A robot's hollow lower arm has a window through which fitters reach a cable clip and an earth stud. It needs a removable cover.

From the window's centre, x along the arm:
- window about 119 by 95 mm at the outer face;
- a flat machined land round it, about 182 by 156 mm with rounded corners of some 23 mm;
- M6 threads in the land at (−72, ±54), (74, ±54), (44, ±63) and (78, 0).

The cover keeps hands and spray dust off the cables. It carries no load, but the arm swings close to people and hoses during set-up, so nothing should catch. Dealers take it off with hand tools. Yearly number: 400.

Nothing loads this cover, so a flat sheet is enough. I use 2 mm DC01 steel, laser-cut, tumbled to take the edges off, then painted.

At 176 by 146 mm it overlaps the window by about 28 mm at each end and 25 mm at each side, and stays inside the land all round. Its smoothed 2 mm edge gives a hose little to catch on. The corners have a 20 mm radius, to follow those of the land.

Seven 6.6 mm holes match the threads. The outermost lies 10 mm from the sheet's edge. Low button-head screws suit the flat outside. The sheet bears straight on the machined land, which keeps out falling dust but is no watertight joint.

The model, in CadQuery:

```python
"""Arm cover."""

import cadquery as cq

CLEARANCE = {3: 3.4, 4: 4.5, 5: 5.5, 6: 6.6, 8: 9, 10: 11, 12: 13.5}


def grid(xs, ys):
    return tuple((x, y) for x in xs for y in ys)


SHEET = 2
ARM_COVER = (176, 146)
ARM_COVER_SCREWS = grid((-72, 74), (-54, 54)) + grid((44,), (-63, 63)) + ((78, 0),)

piece = (
    cq.Workplane("XY")
    .box(*ARM_COVER, SHEET, centered=(True, True, False))
    .edges("|Z")
    .fillet(20)
)
cuts = (
    cq.Workplane("XY")
    .pushPoints(ARM_COVER_SCREWS)
    .circle(CLEARANCE[6] / 2)
    .extrude(SHEET)
)

result = piece.cut(cuts)
```
